A chip in a sealed fibre module sheds its heat to the metal shell across a gap, and something must fill that gap.

- Chip: 5 x 5 mm, flat, 0.45 W.
- Shell: a flat land 5.7 mm square, parallel to the chip and centred on it.
- Gap: 1.6 mm, give or take a tenth or two from castings and solder.
- The shell reaches 70 °C; the chip may reach 85 °C.
- It must press the chip's board gently away from the shell, for the module's life, without loading the solder hard.
- It is placed on the land first, and must stay there while the board is lowered.
- 300,000 a year.

The allowed rise is 15 K at 0.45 W, or 33 K/W across the gap. Ceramic-filled silicone at 3 W/mK gives 1.6 mm / (3 x 25 mm²) = 21 K/W, so the chip runs about 10 K above the shell.

A hard spacer would leave air or strain the solder whenever the gap varied. The pad is therefore soft and 2.0 mm thick, squeezed 0.4 mm or 20%. If the gap opens by 0.2 mm it is still squeezed 10%, and it keeps pushing the board.

It covers the chip's full 5 x 5 mm and stays inside the land. The outline is die-cut from sheet, with corners rounded 0.5 mm. One face is self-adhesive, which holds the pad on the land during assembly.

CAD program (OpenSCAD, mm):

```openscad
// Thermal pad.

$fn = 96;

PAD = 5.0;
PAD_T = 2.0;
CORNER_R = 0.5;

linear_extrude(height = PAD_T)
    offset(r = CORNER_R)
        square(PAD - 2 * CORNER_R, center = true);
```
